- Two folding propeller blades turn between a drone's rotor hub and this part, which closes the hub from above.
- Datum: rotor axis, with x along the hub.
- It rests on two 7 mm posts at x = ±18.5, each tapped M3, and on two 8 mm pivot sleeves at x = ±33, each with an M5 screw through it. All four tops are level.
- Under it at each pivot, a disc spring 16 mm across pushes up with 380 N and needs a full, flat seat.
- Each blade weighs 62 g, with its centre about 170 mm from the axis. Top speed is 4,200 rpm.
- It must be balanced about the rotor axis.
- Spray mist and grit.
- 1,200 a year, one on each of four rotors.

At 4,200 rpm (440 rad/s) each blade pulls outward with 0.062 × 0.17 × 440² = about 2 kN. Hub and plate share this through the clamped pivot sleeves. I size the plate as if it took all of it.

All four seats are level, so a flat plate does the job: 2.5 mm 6061-T6, laser-cut and anodised, without a tool. The weakest section is at the M3 holes, where the waist is 12 mm wide: (12 - 3.4) × 2.5 = 21.5 mm², or about 95 MPa, against a yield of some 270 MPa.

The ends widen to 22 mm, so the 16 mm springs seat fully. Radii of 5 mm lead from waist to ends. Clearance holes of 3.4 and 5.5 mm let the plate settle on its seats without fighting the screws. The outline is symmetrical both ways, so the plate is balanced and can't be fitted wrongly.

The model, in CadQuery:

```python
"""Hub plate."""

import cadquery as cq

SIDES = (1, -1)
CLEAR = {3: 3.4, 4: 4.5, 5: 5.5}  # clearance holes
HUB_W = 22
PIVOT_X = 33
HUB_POST_X = 18.5
HUB_PLATE_T = 2.5
HUB_POSTS, PIVOTS = [(s * HUB_POST_X, 0) for s in SIDES], [(s * PIVOT_X, 0) for s in SIDES]

hubs = cq.Workplane("XY").pushPoints(PIVOTS).circle(HUB_W / 2).extrude(HUB_PLATE_T)

plate = (
    cq.Workplane("XY")
    .rect(2 * PIVOT_X, 12)
    .extrude(HUB_PLATE_T)
    .union(hubs)
    .edges("|Z")
    .filter(lambda e: abs(abs(e.Center().y) - 6) < 0.01)
    .fillet(5)
)
for places, d in ((PIVOTS, CLEAR[5]), (HUB_POSTS, CLEAR[3])):
    plate = plate.faces(">Z").workplane(origin=(0, 0, HUB_PLATE_T)).pushPoints(places).hole(d)

result = plate
```
